At each end of a robot's upper-arm tube the cables need a support, and I want one part number for both ends: 400 a year.

Take the tube's axis as centre. The plate lies on two lugs with M4 threads, 63 mm apart, inside a tube end of Ø80. At the lower end a rubber bush, 5 mm thick, grips the whole bundle, about 20 mm thick; it is made for a 30 mm hole. At the upper end the bundle must be free to twist in a bought grommet, which wants a 30 mm hole in a 5 mm panel. There, two motor leads of 6 and 5 mm leave the bundle and are gripped in a bush of their own, for a 16 mm hole. They must not be drawn into the twist. Loads are just the cables' pull.

Both ends want a 30 mm hole in the middle and 5 mm of thickness, for the bush below and the grommet above. So one flat disc serves both. The 16 mm hole for the motor leads is needed only at the top and simply stays empty below.

I set that hole 26.5 mm from the centre, square to the line of the screws. This leaves 3.5 mm of metal toward the middle hole and 3.5 mm to the rim, with the disc at Ø76. The disc has 2 mm of room all round in the tube's end. Two 4.5 mm holes, 63 mm apart, take the M4 screws, whose heads stay within the rim.

It is laser cut from 5 mm 6061 sheet, with no further machining. Tumbling takes off the burrs, which would otherwise cut the rubber and the cables.

The model, in CadQuery:

```python
"""Harness plate. The lower one grips the whole bundle. The upper one grips the J3 motor's leads at the side, and lets the rest twist in a grommet."""

import cadquery as cq

GROMMET, HARNESS_R, HARNESS_T = (30, 24, 35, 10), 38, 5  # hole, bore, outside, height; the plates at both ends of the upper tube
HARNESS_PITCH = 63
LEADS_Y = -26.5
LEADS_D = 16
CLEARANCE = {3: 3.4, 4: 4.5, 5: 5.5, 6: 6.6, 8: 9}

result = (
    cq.Workplane("XY")
    .circle(HARNESS_R)
    .circle(GROMMET[0] / 2)
    .pushPoints([(0, LEADS_Y)])
    .circle(LEADS_D / 2)
    .pushPoints([(HARNESS_PITCH / 2, 0), (-HARNESS_PITCH / 2, 0)])
    .circle(CLEARANCE[4] / 2)
    .extrude(HARNESS_T)
)
```
